A delivery robot has two tray frames on four uprights. Across each end of a frame, one member ties the two corner sleeves together. Four per robot, 1,200 a year, all interchangeable.

Measured from the member's middle:

- The sleeves' flat faces stand 400.3 mm apart, square to it. Each is 19.9 mm wide between rounded edges of 5.7 mm radius, and is centred 4.5 mm further in towards the tray than this member.
- The frame's other members are 19 mm high, and this one must lie flush with them above and below.
- A plastic pan hangs below on two 4.2 mm tapping screws, 100 mm each side of the middle.
- At one of the four places a flat hanger, 56 mm wide, is joined to the outer face 80 mm from the middle. It holds a screen about 100 mm lower down, which may be pushed with 100 N.

The push on the screen both bends and twists this member, and a closed tube is good at both. It is 19.05 mm square tube with a 1.2 mm wall, in S235 so that it welds to sleeves and hanger.

Bending gives 100 N x 120 x 280/400 / 440 mm³ = 19 MPa. The twist of 10 Nm, of which 7 Nm goes to the nearer end, gives a shear of 7,000 / (2 x 319 mm² x 1.2) = 9 MPa. Both are small.

The tube is sawn square to 400.3 mm, to butt against the sleeves. Its outer 4 mm lies over their rounded edge, so the outer wall stands 0.8 to 1.7 mm off, and the weld there must fill that gap. Two 3.3 mm pilot holes in the lower wall take the tapping screws, so the pan needs no nuts inside a closed tube. The holes are symmetrical, so any rail fits any end.

The part in build123d (millimetres):

```python
"""End rail."""

from build123d import *

MID_SHEET = 2.66
SIDES = (1, -1)  # left, right
TUBE_R = 2.5
POST_Y = 217
RAIL, RAIL_WALL = 19.05, 1.2
SLEEVE_BACK = 14.2
SLEEVE_WEB = SLEEVE_BACK + MID_SHEET
END_RAIL_L = 2 * (POST_Y - SLEEVE_WEB)
TAPPING_PILOT, PAN_SCREW_Y = 3.3, 100
HANGING = (Align.CENTER, Align.CENTER, Align.MAX)


def box_tube(size, wall, length):
    """Square tube along Z from 0."""
    with BuildPart() as tube:
        with BuildSketch():
            RectangleRounded(size, size, TUBE_R)
            RectangleRounded(size - 2 * wall, size - 2 * wall, TUBE_R - wall, mode=Mode.SUBTRACT)
        extrude(amount=length)
    return tube.part


def at(point, up=(0, 0, 1), across=None):
    """The place of a piece whose own Z points along `up`."""
    return Location(Plane(point, x_dir=across or ((0, 1, 0) if abs(up[0]) > 0.7 else (1, 0, 0)), z_dir=up))


END_RAIL_HOLES = [s * PAN_SCREW_Y for s in SIDES]
length = END_RAIL_L
holes = END_RAIL_HOLES
d = TAPPING_PILOT
through = False

with BuildPart() as tube:
    with Locations(at((0, -length / 2, 0), (0, 1, 0))):
        add(box_tube(RAIL, RAIL_WALL, length))
    for y in holes:
        with Locations((0, y, RAIL if through else 0)):
            Cylinder(d / 2, 2 * RAIL, align=HANGING, mode=Mode.SUBTRACT)

result = tube.part
```
